A toy robot's right arm turns in a round 44 mm opening of its shoulder, on an axis that droops outward by 25°. The upper arm is a front and a rear shell; this is the front. From the shoulder point on that axis, the opening's wall has its inner face 1.5 to 2 mm inboard. The drive ends in a hexagon 8.4 mm over corners, reaching 2 mm outboard, and delivers up to 0.47 N·m when a child forces the arm. With the arm hanging, the forearm's top face has a 27.8 mm hole, 19.8 mm out, 20.3 mm down and 17.5 mm back, and leans out by 4.2°. A fixing tube crosses it from back to front, 21 mm below that face, and tapers from 9.2 mm to 7.8 mm on its way through the arm. The rear shell's 2.6 x 8 mm tapping screw arrives from behind, 17.5 mm out and 12 mm down, through a boss that ends 10 mm behind the shoulder point. The arm lifts from 10° to 115°. Output is 60,000 robots a year.

The arm has to be its own bearing, so the upper end is half a drum of 43.5 mm that runs in the 44 mm opening. A flange of 46.6 mm, 2.2 mm thick, runs behind the wall with 0.4 to 0.8 mm play and keeps the arm from pulling out.

Two webs of 1.8 mm inside the drum hold half of the hexagonal socket, with a flat parallel to the split. At 0.47 N·m each corner carries 470 / (6 × 1.6 mm) = 49 N, or about 14 MPa over 3.6 × 1 mm. ABS takes that, and it moulds the curved 2 mm shell in one shot. Between the hollows of drum and tube, though, a plain wall would be about 4 mm thick, twice the rest, so it would cool slowly and could hold voids. A pocket about 2 mm deep from the drum's side brings it down to about 2 mm. It is no wider than the tube's hollow, so that the tube's wall keeps its foot on the drum.

The forearm hangs 17.5 mm behind the axis. The split therefore sweeps back as it descends, and ends on the forearm's middle.

The lower end is a tube about 27 mm wide that plugs into the forearm. An 8.6 mm hole lets the fixing tube through with about 0.7 mm play and locks the two together. One post takes the shell's own screw.

The part in CadQuery (millimetres):

```python
"""Right upper arm front."""

import math
import cadquery as cq

wall = 2.0
rib_t, rib_draft = 1.8, 0.6  # the webs may leave a faint sink mark on the drum
draft = 0.8  # degrees, on posts and cores
skin_draft = 1.5
far = 70.0  # beyond any shell
post_d, pilot_d, pilot_depth = 5.2, 2.05, 9.0
droop = 25.0
case_wall, case_height, case_u = 1.5, 23.6, -35.0
hub_hex_r = 4.2
hub_top = 37.0
elbow, forearm_splay = (19.8, -20.3, -17.5), 4.2
# Y, low X, high X, height, fullness, seam Z
arm_rows = ((-48, 9, 35.4, 13.2, 2, -17.5), (-32, 7.3, 34.3, 13.5, 2, -17.5), (-21, 6.3, 33.4, 13.6, 2, -17.5),
            (-16, 4.5, 32, 15, 2.1, -16.5),
            (-8, 0, 28, 17, 2.3, -12), (1, -3, 22.5, 16, 2.4, -5.5), (8, -3, 16, 12.5, 2.3, -1.5), (13, -3, 9.5, 6, 2, 0))
drum_r, drum_face, drum_flange_r, drum_back = 21.75, 6.0, 23.3, -4.6
drum_flange_t = 2.2  # it runs close behind the opening's wall, and so keeps the rear shell's lug and tab on their stops and switches
arm_screw, plug_t, plug_hole = (17.5, -12.0, -10.0), 21.0, 8.6


def tan(degrees):
    return math.tan(math.radians(degrees))


def on_drum(shape):
    """A shape built about the Y axis, turned onto the shoulder axis."""
    return shape.rotate((0, 0, 0), (0, 0, 1), -90 - droop)


def rib(u, z0, z1, thickness=rib_t):
    """A rib across the drum at u, with its crest at z0 and its root toward z1."""
    crest = thickness / 2
    root = crest + (z1 - z0) * tan(rib_draft)
    return on_drum(cq.Workplane("YZ")
                   .polyline([(u - crest, z0), (u + crest, z0), (u + root, z1), (u - root, z1)]).close()
                   .extrude(25, both=True))


def post(at, d, z0, z1, angle=draft):
    """A post or core pin, d across at z0, that grows toward its root at z1."""
    root = d / 2 + abs(z1 - z0) * tan(angle)
    return (cq.Workplane(cq.Plane((at[0], at[1], 0), (0.8, 0.6, 0), (0.6, -0.8, 0)))
            .polyline([(0, z0), (d / 2, z0), (root, z1), (0, z1)]).close()
            .revolve(360, (0, 0, 0), (0, 1, 0)))


def bore(at, d, z0, z1):
    """A cored hole from its mouth at z0, d across half-way down."""
    return post(at, d - abs(z1 - z0) * tan(draft), z1, z0)


def section(y, x0, x1, high, fullness, slope, mid):
    """Points on half a superellipse that stands on the chord from x0 to x1; its flanks lean in by slope, for draft."""
    middle, half = (x0 + x1) / 2, (x1 - x0) / 2
    narrow, fine = min(slope * high, 0.6 * half), []
    for k in range(201):
        c = math.cos(k * math.pi / 200)
        rise = math.sin(k * math.pi / 200) ** (2 / fullness) if 0 < k < 200 else 0
        out = (1 - narrow * rise / half) * math.copysign(abs(c) ** (2 / fullness), c)
        fine.append((middle + half * out, y, mid + high * rise))
    run = run_of(math.dist(p, q) for p, q in zip(fine, fine[1:]))
    return [between(fine, run, run[-1] * k / 32) for k in range(33)]


def led_from(point, rim):
    """The rim, directed away from a line that leads from the point to its start."""
    path = cq.Wire.assembleEdges([cq.Edge.makeLine(point, rim.startPoint()), rim])
    return next(e for e in path.Edges() if e.geomType() != "LINE")


def lofted(sections):
    """The solid under a smooth skin through sections."""
    skin = cq.Face.makeSplineApprox([[cq.Vector(*p) for p in points] for points in sections], tol=0.03, minDeg=3, maxDeg=3)
    edges = list(skin.Edges())
    tops = [cq.Vertex.makeVertex(*points[len(points) // 2]) for points in (sections[0], sections[-1])]
    ends = [min(edges, key=lambda e: e.distance(top)) for top in tops]
    left, right = [e for e in edges if not any(e.isSame(end) for end in ends)]
    # both rims must run the same way, or the seam would twist
    seam = cq.Face.makeRuledSurface(led_from(right.startPoint(), left), led_from(left.startPoint(), right))
    caps = [cq.Face.makeFromWires(cq.Wire.assembleEdges([e, cq.Edge.makeLine(e.startPoint(), e.endPoint())])) for e in ends]
    return cq.Workplane(obj=cq.Solid.makeSolid(cq.Shell.makeShell([skin, seam, *caps])).fix())


def run_of(steps):
    """The distance run at each end of the steps, from 0."""
    run = [0]
    for step in steps:
        run.append(run[-1] + step)
    return run


def span_at(run, s):
    """The number of the step in which s lies."""
    return min(sum(r <= s for r in run), len(run) - 1) - 1


def between(rows, run, s):
    k = span_at(run, s)
    t = (s - run[k]) / (run[k + 1] - run[k])
    return tuple(u + (v - u) * t for u, v in zip(rows[k], rows[k + 1]))


def steps_of(rows):
    return [math.hypot(b[0] - a[0], max(abs(v - u) for u, v in zip(a[1:4], b[1:4]))) for a, b in zip(rows, rows[1:])]


def faired(rows, count):
    """Rows at even steps, on curves that pass through the given ones and never overshoot them."""
    steps = steps_of(rows)
    run = run_of(steps)
    rates = [[(v - u) / h for u, v in zip(a, b)] for a, b, h in zip(rows, rows[1:], steps)]
    slopes = [rates[0], *([2 * p * q / (p + q) if p * q > 0 else 0 for p, q in zip(a, b)] for a, b in zip(rates, rates[1:])), rates[-1]]
    out = []
    for i in range(count):
        s = i * run[-1] / (count - 1)
        k = span_at(run, s)
        t, h = (s - run[k]) / steps[k], steps[k]
        out.append(tuple((1 + 2 * t) * (1 - t) ** 2 * a + t * (1 - t) ** 2 * h * p + t * t * (3 - 2 * t) * b + t * t * (t - 1) * h * q
                         for a, b, p, q in zip(rows[k], rows[k + 1], slopes[k], slopes[k + 1])))
    return out


def offset_rows(rows, depth):
    """The rows of the surface that lies so deep under the given ones; its open ends run past."""
    run = [r[0] for r in rows]
    first, last = run[0], run[-1]
    ball = [(depth * math.sin(t), depth * math.cos(t)) for t in (math.pi * (k / 24 - 0.5) for k in range(25))]
    out = []
    for k in range(241):
        y = first + (last - first) * (1 - math.cos(math.pi * k / 240)) / 2
        near = [(between(rows, run, min(max(y + dy, first), last)), reach) for dy, reach in ball]
        row = (y, max(r[1] + d for r, d in near), *(min(r[i] - d for r, d in near) for i in (2, 3)), *near[12][0][4:])
        out += [row] if min((row[2] - row[1]) / 2, row[3]) > 1.5 else []
    return [(r[0] + (k == len(out) - 1) - (k == 0), *r[1:]) for k, r in enumerate(out)]


def body(rows, depth=0.0, sections=48):
    """The front half of a smooth solid through rows. With depth: the solid that far under its skin, which reaches past the seam."""
    fine = faired(rows, 240)
    fine = offset_rows(fine, depth) if depth else fine
    run = run_of(steps_of(fine))
    even = [between(fine, run, run[-1] * k / (sections - 1)) for k in range(sections)]
    even = [even[0], *(tuple((u + 2 * v + w) / 4 for u, v, w in zip(*even[k - 1:k + 2])) for k in range(1, sections - 1)), even[-1]]
    past, skin = 1.0 if depth > 0 else 0.0, []
    for k, (y, x0, x1, high, fullness, mid) in enumerate(even):
        a, b = even[max(k - 1, 0)], even[min(k + 1, sections - 1)]
        steep = min(math.hypot(1, max(abs(b[1] - a[1]), abs(b[2] - a[2])) / (b[0] - a[0])), 4)
        skin.append(section(y, x0, x1, high + past, fullness, tan(skin_draft) * steep, mid - past))
    return lofted(skin)


case_top = case_height + case_wall
plug_peg = (elbow[0] + plug_t * math.sin(math.radians(forearm_splay)),
            elbow[1] - plug_t * math.cos(math.radians(forearm_splay)), elbow[2])


def drum():
    flange = drum_back + drum_flange_t
    return on_drum(cq.Workplane("XY")
                   .moveTo(0, drum_face + 0.4)
                   .lineTo(drum_r - 6, drum_face)
                   .threePointArc((drum_r - 2, drum_face - 1.6), (drum_r, 1))
                   .lineTo(drum_r, flange + 0.2)
                   .lineTo(drum_flange_r, flange)
                   .lineTo(drum_flange_r, drum_back)
                   .lineTo(drum_r - 3, drum_back - 0.3)
                   .lineTo(0, drum_back - 0.3)
                   .close()
                   .revolve(180, (0, 0, 0), (0, -1, 0)))


def drum_hollow(depth):
    """The whole round, its seam behind."""
    r, top = drum_r - depth, drum_face - depth
    return on_drum(cq.Workplane("XY")
                   .moveTo(0, top + 0.4)
                   .lineTo(r - 6 + depth / 2, top)
                   .threePointArc((r - 2 + depth / 4, top - 1.6), (r, 1 - depth / 4))
                   .lineTo(r, drum_back - 1)
                   .lineTo(0, drum_back - 1)
                   .close()
                   .revolve(360, (0, 0, 0), (0, 1, 0))
                   .rotate((0, 0, 0), (0, 1, 0), 90))


def arm_zone(u, side):
    """What lies further out along the shoulder axis than u; it narrows toward that side."""
    slant = side * 40 * tan(draft)
    return on_drum(cq.Workplane("YZ")
                   .polyline([(u - slant, -40), (u + 300, -40), (u + 300, 40), (u + slant, 40)]).close()
                   .extrude(150, both=True))


def arm_socket():
    """The socket for the drive's hexagon, a flat toward each half."""
    length = hub_top - case_top - 1
    return on_drum(cq.Workplane(cq.Plane((0, case_u + case_top + 1, 0), (1, 0, 0), (0, 1, 0)))
                   .polygon(6, 2 * (hub_hex_r + 0.06))
                   .extrude(length + 0.3, taper=draft))


def forearm_clearance():
    """Room for the forearm beyond the end of the tube."""
    v = -plug_t - 6.5
    return (cq.Workplane("YZ")
            .polyline([(v - 30, -2), (v, -2), (v + 22 * tan(1), 20), (v - 30, 20)]).close()
            .extrude(30, both=True)
            .rotate((0, 0, 0), (0, 0, 1), forearm_splay)
            .translate(elbow))


def make_left_upper_arm_front():
    z = arm_screw[2]
    hollow = body(arm_rows, wall)
    behind = (cq.Workplane("XY", origin=(0, 0, -200))
              .box(1000, 1000, 200, centered=(True, True, False))
              .cut(arm_zone(drum_face + 0.55, -1)))
    tube = body(arm_rows).intersect(arm_zone(drum_face - 1.5, -1)).cut(behind)
    arm = drum().union(tube)

    drum_core = drum_hollow(wall)
    for u in (drum_back + 1.2, 0.4):
        drum_core = drum_core.cut(rib(u, -1, far))
    arm = arm.cut(drum_core).cut(hollow.intersect(arm_zone(drum_face + wall + 0.3, 1)))

    # a pocket from the drum's side, within the tube's hollow, thins the wall between the two hollows
    arm = arm.cut(hollow.intersect(arm_zone(drum_face - wall - 1, 1).cut(arm_zone(drum_face + 0.3, -1))))

    boss = post(arm_screw, post_d, z, far)
    arm = arm.union(boss.intersect(body(arm_rows, wall / 2)))

    plug = cq.Workplane("XY", origin=plug_peg).circle(plug_hole / 2).extrude(far - plug_peg[2])
    return (arm.cut(arm_socket())
            .cut(plug)
            .cut(forearm_clearance())
            .cut(bore(arm_screw, pilot_d, z - 1, z + pilot_depth)))


result = make_left_upper_arm_front().mirror("YZ")
```
